This is the lower body of a small indoor robot; it hides the chassis and carries a few panel parts. Measure x forward and z up from its underside, with the wheel axle at x 8, z 46. The chassis rests inside on the floor, 298 mm wide, with M4 points at (15, ±60), (235, ±120) and (352, ±120). M4 screws also go up through this floor and the chassis into the cover's posts at (25, 0) and (240, ±58). Under the chassis stand screw heads that are higher than 2 mm: the motor brackets', 9.5 mm across, at (−8, ±107), (−8, ±125), (24, ±107) and (24, ±125), and the battery tray's, 7.6 mm across, at (−25, ±22) and (9, ±22). Wheel carriers 68 mm across pass out through the sides on the axle line, and the tyres' inner faces are 325 mm apart. Castors at (434, ±80) swing within a 63 mm radius, and 14 mm posts come down at (412, 0) and (478, 0). A cover closes the top: its underside over the sides is 205 mm up at x 25, 155 at x 190 and 150 at x 430, and its tail's inner face is at x −83. The tail takes a 19 mm switch and an 8 mm socket, the left side a 12 mm fuse holder. Five are needed a year.

The chassis takes the driving loads, so this part only has to keep its shape and hold the panel parts. At five a year a mould is out of the question. I laser-cut one blank from 2 mm ABS, bend it hot over a form and fill the four corner seams with cement.

It is 310 mm wide, which leaves 7.5 mm to each tyre. The tail leans out by 20° and then turns upright through a 60 mm inside radius, ending at x −82 under the cover. The side walls follow the cover and stay below it, by about 1 mm at the closest.

Openings of 130 mm give the castors 2 mm all round, and 70 mm holes clear the wheel carriers.

CAD program (CadQuery, mm):

```python
"""Tub, built with its underside on z = 0. AXLE_Z, TRANSOM_TOP, NOSE_TOP and the z of TUB_RIM and FUSE_AT count from the ground, TUB_Z lower."""

import cadquery as cq
from math import cos, radians, sin, tan

SIDES = (1, -1)  # left, right
WHEEL_D = 180
AXLE_X, AXLE_Z = 8, WHEEL_D / 2
CARRIER_FLANGE = (68, 5)
BRACKET_BOLTS = [(x, y) for x in (-16, 16) for y in (-22, -40)]
TUB_Z, TUB_T, TUB_W, TUB_NOSE, TUB_HEEL, TUB_TAIL = 44, 2, 310, 510, -42, -82
TRANSOM_LEAN, TRANSOM_R, TRANSOM_TOP, NOSE_TOP = 20, 60, 184, 181
TRANSOM_KNEE = (TUB_HEEL - TUB_TAIL) / tan(radians(TRANSOM_LEAN))
TUB_RIM = [(430, 193), (350, 194), (290, 187), (240, 187), (190, 196), (60, 240), (20, 245), (-10, 240), (-70, 219)]  # x, z, under the cover
PANEL_UP, SWITCH_Y, SOCKET_Y = 73, -47, -108  # up the transom
FUSE_AT = (135, 110)  # x, z on the left wall
SWITCH_D = 19
SOCKET_D = 8
FUSE_D = 12
POST_D = 14
POSTS = {"rear": (25, (0,)), "middle": (240, (58, -58)), "front": (486, (88, -88, 30, -30))}  # x, and the y of each
PLATE_T = 3
CHASSIS_T = 2
CHASSIS_W = 298
MOTOR_Y = CHASSIS_W / 2 - CHASSIS_T - PLATE_T
TUB_SCREWS = [(x, s * y) for x, y in ((15, 60), (235, 120), (352, 120)) for s in SIDES]
CASTOR_X = 434
CASTOR_Y = 80
WELL_D = 130
CASTORS = [(CASTOR_X, s * CASTOR_Y) for s in SIDES]
SKID_POSTS = [(412, 0), (478, 0)]
STAND_X = (-25, 9)
STAND_Y = 22
CLEAR = {2.2: 2.6, 2.9: 3.2, 3: 3.4, 4: 4.5, 5: 5.5, 6: 6.6}
HEAD_RELIEF_D = 12

BRACKET_HOLES = [(AXLE_X + s * x, s * (MOTOR_Y + PLATE_T + y)) for s in SIDES for x, y in BRACKET_BOLTS]
STAND_HOLES = [(x, s * STAND_Y) for x in STAND_X for s in SIDES]
POST_HOLES = {row: [(x, y) for y in places] for row, (x, places) in POSTS.items()}


def round_corner(sketch, corner, radius):
    nearest = cq.selectors.NearestToPointSelector(corner)
    return sketch.vertices(nearest).fillet(radius).reset()


def strip(points, thickness, radii):
    """The section of a bent strip that lies to the left of the points; radii are those inside its bends."""
    points = [cq.Vector(p) for p in points]
    ways = [(b - a).normalized() for a, b in zip(points, points[1:])]
    pairs = list(zip([ways[0], *ways], [*ways, ways[-1]]))
    up = cq.Vector(0, 0, 1)
    other = [p + up.cross(a + b) * (thickness / (1 + a.dot(b))) for p, (a, b) in zip(points, pairs)]
    section = cq.Sketch().polygon([p.toTuple() for p in [*points, *other[::-1], points[0]]])
    for near, far, (a, b), radius in zip(points[1:], other[1:], pairs[1:], radii):
        outer, inner = (near, far) if a.cross(b).z > 0 else (far, near)
        section = round_corner(section, outer.toTuple(), radius + thickness)
        section = round_corner(section, inner.toTuple(), radius)
    return section


# The four corner seams are filled with ABS cement, and drawn open
half, bend = TUB_W / 2, 2 * TUB_T
lean_x, lean_z = -sin(radians(TRANSOM_LEAN)), cos(radians(TRANSOM_LEAN))
heel, toe = (TUB_HEEL, 0), (TUB_NOSE, 0)
tail = [(TUB_TAIL, TRANSOM_TOP - TUB_Z), (TUB_TAIL, TRANSOM_KNEE)]
floor_from = TUB_HEEL + bend * tan(radians(90 - TRANSOM_LEAN) / 2)

panel = strip([*tail, heel, toe, (TUB_NOSE, NOSE_TOP - TUB_Z)], TUB_T, (TRANSOM_R, TUB_T, TUB_T))
tub = cq.Workplane("XZ").placeSketch(panel).extrude(half - TUB_T - 0.4, both=True)

relief = strip([(TUB_HEEL + 6 * lean_x, 6 * lean_z), heel, toe, (TUB_NOSE, 6)], TUB_T, (TUB_T, TUB_T))
for s in SIDES:
    tub = tub.cut(cq.Workplane("XZ", origin=(0, s * half, 0)).placeSketch(relief).extrude(bend, both=True))

sides = strip([(-half, 3 * bend), (-half, 0), (half, 0), (half, 3 * bend)], TUB_T, (TUB_T, TUB_T))
tub = tub.union(
    cq.Workplane("YZ", origin=(floor_from, 0, 0)).placeSketch(sides).extrude(TUB_NOSE - bend - floor_from)
)

wall_foot = (TUB_HEEL + 6 * lean_x / lean_z, 6)
wall = cq.Sketch().polygon(
    [
        wall_foot,
        (TUB_NOSE, 6),
        (TUB_NOSE, NOSE_TOP - TUB_Z),
        *((x, z - TUB_Z) for x, z in TUB_RIM),
        *tail,
        wall_foot,
    ]
)
wall = round_corner(wall, (*tail[1], 0), TRANSOM_R + TUB_T)
for s in SIDES:
    tub = tub.union(
        cq.Workplane("XZ", origin=(0, s * (half - TUB_T / 2), 0)).placeSketch(wall).extrude(TUB_T / 2, both=True)
    )

# Holes in the floor
for places, diameter in (
    (CASTORS, WELL_D),
    (SKID_POSTS, POST_D + 2),
    (TUB_SCREWS + POST_HOLES["rear"] + POST_HOLES["middle"], CLEAR[4]),
    (BRACKET_HOLES + STAND_HOLES, HEAD_RELIEF_D),
):
    tub = tub.cut(cq.Workplane("XY").pushPoints(places).circle(diameter / 2).extrude(TUB_T))

# Wheel carriers, through both walls
tub = tub.cut(
    cq.Workplane("XZ", origin=(AXLE_X, 0, AXLE_Z - TUB_Z))
    .circle((CARRIER_FLANGE[0] + 2) / 2)
    .extrude(half, both=True)
)

# Switch and socket in the transom, fuse in the left wall
transom = cq.Plane(
    origin=(TUB_HEEL + PANEL_UP * lean_x, 0, PANEL_UP * lean_z),
    xDir=(0, 1, 0),
    normal=(-lean_z, 0, lean_x),
)
for y, diameter in ((SWITCH_Y, SWITCH_D), (SOCKET_Y, SOCKET_D)):
    tub = tub.cut(
        cq.Workplane(transom)
        .workplane(offset=-TUB_T - 1)
        .moveTo(y, 0)
        .circle((diameter + 0.4) / 2)
        .extrude(TUB_T + 2)
    )
tub = tub.cut(
    cq.Workplane("XZ", origin=(FUSE_AT[0], half + 1, FUSE_AT[1] - TUB_Z))
    .circle((FUSE_D + 0.4) / 2)
    .extrude(TUB_T + 2)
)

result = tub
```
